- Takes the belt's drive into the strain-wave reducer that bends a robot's wrist.
- Datum: the reducer's input face, with lengths positive into the reducer.
- Reducer cam: bore 8 H7 with a 3 mm keyway, from 13 to 23 mm. An end disc clamps it, with a spigot that reaches 3 mm into the bore.
- Two bearings 8 × 16 × 5, at −2.5 to 2.5 and 7 to 12; their inner rings are 10.6 mm outside. An 8 mm lip seal lies between, from 3.5 to 6.5. A 1 mm shim, from 12 to 13, parts the second bearing from the cam and is ground to set the bearings' end play.
- Belt: HTD 3M, 6 mm wide, from −3.9 to −9.9, running one to one with a 24-tooth motor pulley.
- A cover's inner face stands at −12.2.
- Load: the reducer's output peaks at 23 N m, at 81:1, and 4,460 rpm.
- Grease beyond the seal, a dry belt outside.
- Needed: 200 a year.

With the reducer about 70% efficient, the torque is only 23 / (81 × 0.7) = 0.41 N m, or 35 N at the belt, so the 8 mm bores set the diameter. The scarce thing is length: from the first bearing to the cover there are 9.7 mm, and the belt needs 6.

A separate pulley would need a hub and set screw there, so the 24 teeth are cut into the shaft itself. They end at −10.5, 1.7 mm short of the cover. A 26 mm flange keeps the belt off the bearing, and a 10.4 mm shoulder touches only the bearing's inner ring. In one piece with the shaft, the flange would stand 3.2 mm above the teeth's roots and leave the hob no run-out. So it is a C45 ring of its own, 26 mm outside and 0.8 mm thick, pressed and bonded on a 19 mm seat from −3.8 to −3 once the teeth are cut. The roots lie on a 19.56 mm circle, so the hob runs out clear over the seat, and the ring, pushed on from the journal's end before the bearings, stops against the teeth. The ring needs a drawing of its own; the program builds the shaft with the seat for it.

C45 suits both jobs: it machines well for the teeth and hardens under the seal's lip. The journal is ground to 8.008 mm for a light press in the bearings.

A keyseat for a 3 × 3 × 6 key drives the cam. The shaft stops at 20 mm to leave room for the disc's spigot, and an M3 thread, 9 deep, takes its screw.

The part in CadQuery (millimetres):

```python
"""J5 input shaft."""

import math
import cadquery as cq

SHAFT_PRESS = 0.008
LEAD = 0.5  # lead-in chamfer
TEETH, PITCH, GROOVE, DEPTH, UNDER, TIP = 24, 3, 2, 1.3, 0.76, 0.3
B688 = (8, 16, 5, 10.6)

tip_d = round(TEETH * PITCH / math.pi - UNDER, 2)
groove_circle = tip_d - 2 * DEPTH + GROOVE

CAM_BACK, CAM_FRONT, RETAINER_BOSS = 13, 23, 3  # the reducer wants its cam that far from its input face, within 0.2
HOUSING_T, SHAFT_END = 2.5, CAM_FRONT - RETAINER_BOSS
KEY_AT, KEY_W, KEY_L, KEY_SEAT = CAM_BACK + 3.2, 3, 6, 1.8  # DIN 6885, for the 3 H7 keyway in the reducer's cam
JOURNAL = B688[0] + SHAFT_PRESS
FLANGE_SEAT = 19  # for the flange, a separate ring; it lies below the teeth's roots, so that the hob runs out over it

# HTD grooves with round roots and rounded tips.
wheel = (
    cq.Sketch()
    .circle(tip_d / 2)
    .parray(groove_circle / 2, 0, 360, TEETH)
    .circle(GROOVE / 2, mode="s")
    .reset()
    .vertices()
    .fillet(TIP)
)

keyseat = (
    cq.Workplane("YZ", origin=(B688[0] / 2 - KEY_SEAT, 0, KEY_AT))
    .slot2D(KEY_L, KEY_W, 90)
    .extrude(KEY_W)
)

shaft = (
    cq.Workplane("XY", origin=(0, 0, -10.5))
    .placeSketch(wheel)
    .extrude(10.5 - 3.8)
    .faces(">Z")
    .workplane()
    .circle(FLANGE_SEAT / 2)
    .extrude(3.8 - 3)
    .faces(">Z")
    .workplane()
    .circle((B688[3] - 0.2) / 2)
    .extrude(3 - HOUSING_T)
    .faces(">Z")
    .workplane()
    .circle(JOURNAL / 2)
    .extrude(HOUSING_T + SHAFT_END)
    .faces(">Z")
    .chamfer(LEAD)
    .faces(">Z")
    .workplane()
    .hole(3, 9)
    .cut(keyseat)
)

result = shaft
```
